Each toy car has two axles, 40,000 a year in all. Only the rear one carries a gear, and I don't want children to be able to mix them up.

From the car's centreline, x to the left:
- bearings with a 2.15 mm bore run on you at |x| 26.3 to 27.8. They are slid on over your ends.
- wheels are pushed on by hand. Their blind bores end at |x| 42.5, and are 2.05 mm wide, then 1.95 mm for the last part.
- the gear, bore 2.15 mm and 5.4 mm long, comes on from the left end. It must pass freely, stop with its inner end at x 15.5 and hold there.

You enter the body through gates 2.3 mm wide at |x| 23 to 25. The gear delivers up to 8.9 mN m, and in the worst case one wheel takes all of it. Each wheel carries 0.26 N. Dry rooms, bare hands.

One piece serves front and rear, so there is nothing to mix up; the front one simply leaves its gear seat empty.

The bearings fix a 2 mm shank, and the wheels' floors an 85 mm length. Twisting stress at 8.9 mN m, in the 1.84 mm core of a wheel's knurl, is about 16 × 8.9 / (π × 1.84³) = 7.3 MPa, so drawn C45 wire is ample. I head it from wire. Turning it from 3 mm bar would cut away over half the metal along nearly the whole length.

A Ø3 shoulder ends at x 15.5 and stops the gear. Beside it a seat is upset to 2.2 mm, 0.05 mm over the gear's bore, and a 2.1 mm pilot keeps the gear straight.

Three straight knurls, 2.2 mm long with 12 grooves, grip gear and wheels. Rolling lifts the wheels' knurls to 2.04 mm, which still passes the 2.15 mm bores. The ends have 0.3 mm chamfers. Nickel plating keeps off rust from fingers.

CAD program (CadQuery, mm):

```python
"""Axle. Front and rear are one piece, so that they can't be mixed up."""

import cadquery as cq

LEAD_IN = 0.3
GEAR_X, GEAR_WIDTH = 16.7, 3
GEAR_HUB_OUT = 1.2
GEAR_HUB_LENGTH = GEAR_WIDTH + 2 * GEAR_HUB_OUT
AXLE_D, AXLE_LENGTH, AXLE_CHAMFER = 2, 85, 0.3
PRESS_LENGTH = 2.2
KNURL_GROOVES, KNURL_DEPTH, KNURL_RISE = 12, 0.1, 0.04  # straight; rolling lifts the crests by KNURL_RISE on the diameter
SEAT_X, SEAT_D, PILOT_D = GEAR_X - GEAR_HUB_OUT, 2.2, 2.1  # the gear's seat is upset, so that its bore clears the wheel's knurl
STOP_D, STOP_LENGTH = 3, 0.8  # the shoulder that the gear is pressed against


def axle_profile():
    """(radius, z) of the headed blank, from the right end to the left: shank, shoulder, the gear's seat and its pilot."""
    r, end, seat_end, pilot_end = AXLE_D / 2, AXLE_LENGTH / 2, SEAT_X + PRESS_LENGTH, SEAT_X + GEAR_HUB_LENGTH
    return [(0, -end), (r - AXLE_CHAMFER, -end), (r, AXLE_CHAMFER - end), (r, SEAT_X - STOP_LENGTH - LEAD_IN), (STOP_D / 2, SEAT_X - STOP_LENGTH),
            (STOP_D / 2, SEAT_X), (SEAT_D / 2, SEAT_X), (SEAT_D / 2, seat_end), (PILOT_D / 2, seat_end + LEAD_IN), (PILOT_D / 2, pilot_end),
            (r, pilot_end + LEAD_IN), (r, end - AXLE_CHAMFER), (r - AXLE_CHAMFER, end), (0, end)]


def axle_knurls():
    """(diameter, z at its start) of each knurl: right wheel, gear, left wheel."""
    end = AXLE_LENGTH / 2 - AXLE_CHAMFER
    return [(AXLE_D, -end), (SEAT_D, SEAT_X), (AXLE_D, end - PRESS_LENGTH)]


axle = cq.Workplane("XZ").polyline(axle_profile()).close().revolve(360, (0, 0, 0), (0, 1, 0))
for diameter, z in axle_knurls():
    crest_r = (diameter + KNURL_RISE) / 2
    plane = cq.Workplane("XY", origin=(0, 0, z))
    crests = plane.circle(crest_r).extrude(PRESS_LENGTH)
    grooves = (
        plane.polarArray(crest_r, 180 / KNURL_GROOVES, 360, KNURL_GROOVES)
        .polygon(4, 2 * KNURL_DEPTH)
        .extrude(PRESS_LENGTH)
    )
    axle = axle.union(crests).cut(grooves)

result = axle
```
